Behind the index knuckle of a prosthetic hand a small patch of the mechanism's deck needs covering. The deck lies at z = 35 mm, measured with x from the wrist face, y toward the little finger and z toward the palm side. Its outer edge is bevelled, from y = −23.3 down to z = 31.6 at y = −27.7. It offers a 2.2 mm hole at (106.5, −15.8), through which a 2 mm screw rises 4 mm, and a blind hole 3.4 mm wide and 2.7 mm deep at (107.3, −22). The outside must continue the palm's surface, at z = 40.6 above the screw and 38.6 above the blind hole. Fully bent, the finger's pad comes back to x = 110.5, at z = 40.4. A neighbouring cover ends along a curve through (96, −26), (101, −20.5) and (103, −11), and another at y = −5. Presses of 20 N occur; 10 pieces a year.

With one screw the cover could turn, so the blind hole gets a peg, 3 mm across and 2.5 mm long. It stands 6.3 mm from the screw, nearly as far as this small patch allows.

Both stand on 5.5 mm bosses that reach down to the deck, so a press goes straight into it and hardly bends the 1.6 mm skin. The screw comes from below, and the outside stays clean. Height is tight: the pilot hole goes 4.6 mm up from the deck, and about 1 mm of skin remains above it. A screw 2 mm longer would come through.

The plan follows the curved neighbour with a gap of 1 to 2 mm, keeps about 3.5 mm from the other and stops at x = 110.4. That leaves only 0.1 mm in x to the middle of the bent finger's pad, whose edge lies 0.6 mm above the cover there; where they come nearest, they are about 0.3 mm apart, so the finger is tried at its stop, and the cover's front edge is filed back if they touch. The corners are blended over 2.5 mm, along the short side over 2.

It is ABS, filament printed outside up in 0.1 mm layers and painted white.

The model, in FreeCAD:

```python
"""Index cover."""

import math

import FreeCAD as App
import Part
from FreeCAD import Vector

PILOT = 1.6
BOSS_D = 7

KNUCKLE_Z = 28
KNUCKLE = (117.5, -18.5, -1)  # outer knuckle x and y, outward
DECK_Z = (3, 7)
COVER_SCREWS = [(11, 2.7)]
COVER_PEGS = [(10.2, -3.5)]
PEG_D, PEG_H = 3, 2.5
PALM_WALL, PALM_MID, SHELL_CORNER = 1.6, 26, 2.5
PALM_SKIN = [(x, y0, y1, z0, z1, (3, 3.5), PALM_MID) for x, y0, y1, z0, z1 in (
    (-2, -24, 38, 4, 50), (12, -28, 44, 2.6, 52), (26, -33, 50, 0.8, 52.5), (40, -36, 55, 0, 50), (54, -35.5, 58, 0, 43.5),
    (68, -34, 59, 0, 41.2), (82, -32.5, 59, 0, 41.8), (96, -31, 59, 0, 42.6), (110, -29.5, 59, 0, 42.6), (124, -28.5, 58.5, 0, 42.4))]
INDEX_PLAN = [[(109.6, -8.5), (110.4, -16), (109.8, -24.5)], [(98.6, -26.2), (102.8, -21), (104.3, -14), (104.6, -9)]]
COVER_THREAD = 4


def contour(*runs, corner):
    """A flat shape from runs of points: each run is a smooth curve, and straight lines join them; corners are blended over this reach."""
    runs = [[Vector(x, y, 0) for x, y in run] for run in runs]
    edges = []
    for run, following in zip(runs, runs[1:] + runs[:1]):
        curve = Part.BSplineCurve()
        curve.interpolate(Points=run)
        edges.append(curve.toShape())
        edges.append(Part.makeLine(run[-1], following[0]))
    kept = []
    for edge in edges:
        cut = min(corner, 0.4 * edge.Length)
        kept.append(edge.Curve.toShape(edge.getParameterByLength(cut), edge.getParameterByLength(edge.Length - cut)))
    blended = []
    for k, edge in enumerate(edges):
        before, after = kept[k - 1], kept[k]
        blend = Part.BezierCurve()
        blend.setPoles([before.valueAt(before.LastParameter), edge.valueAt(edge.FirstParameter), after.valueAt(after.FirstParameter)])
        blended += [blend.toShape(), after]
    return Part.Face(Part.Wire(blended))


def section(x, y0, y1, z0, z1, n, mid, count=24):
    """A rounded outline across x. n: 2 is an ellipse, 4 nearly square, (above, below); mid: its widest line."""
    points = []
    for k in range(count):
        angle = math.radians(90 + 360 * k / count)
        c, s = math.cos(angle), math.sin(angle)
        power = n[s < 0]
        r = (abs(c) ** power + abs(s) ** power) ** (-1 / power)
        points.append(Vector(x, (y0 + y1) / 2 + r * c * (y1 - y0) / 2, mid + r * s * (z1 - mid if s > 0 else mid - z0)))
    curve = Part.BSplineCurve()
    curve.interpolate(Points=points, PeriodicFlag=True, Parameters=[float(k) for k in range(count + 1)])
    return Part.Wire([curve.toShape()])


def skin(rows, wall=0):
    """The smooth body through rows (x, y0, y1, z0, z1, n, mid); with a wall, the room inside it."""
    inset = []
    for k, row in enumerate(rows):
        a, b = rows[max(k - 1, 0)], rows[min(k + 1, len(rows) - 1)]
        sides = [row[i] + wall * math.hypot(1, (b[i] - a[i]) / (b[0] - a[0])) * (1 if i % 2 else -1) for i in range(1, 5)]
        past = bool(wall) * ((k == len(rows) - 1) - (k == 0)) * 0.5
        inset.append((row[0] + past, *sides, *row[5:]))
    return Part.makeLoft([section(*row) for row in inset], True, False, False, 8)


def deck_spot(behind, inward):
    x, y, side = KNUCKLE
    return Vector(x - behind, y - side * inward, KNUCKLE_Z + DECK_Z[1])


posts = [deck_spot(*spot) for spot in COVER_SCREWS]
pegs = [deck_spot(*spot) for spot in COVER_PEGS]

room = skin(PALM_SKIN, PALM_WALL)
for spot in posts + pegs:
    room = room.cut(Part.makeCylinder(BOSS_D / 2 - 0.75, 20, spot))

plan = contour(*INDEX_PLAN, corner=SHELL_CORNER)
plan.translate(Vector(0, 0, PALM_MID - 1))
part = skin(PALM_SKIN).common(plan.extrude(Vector(0, 0, 70 - (PALM_MID - 1))))
part = part.cut(room)
for spot in pegs:
    part = part.fuse(Part.makeCylinder(PEG_D / 2, PEG_H, spot - Vector(0, 0, PEG_H)))
for spot in posts:
    # The pilot hole for a screw that enters from below
    part = part.cut(Part.makeCylinder(PILOT / 2, COVER_THREAD + 0.6, spot))

result = part.removeSplitter()
Part.show(result)
```
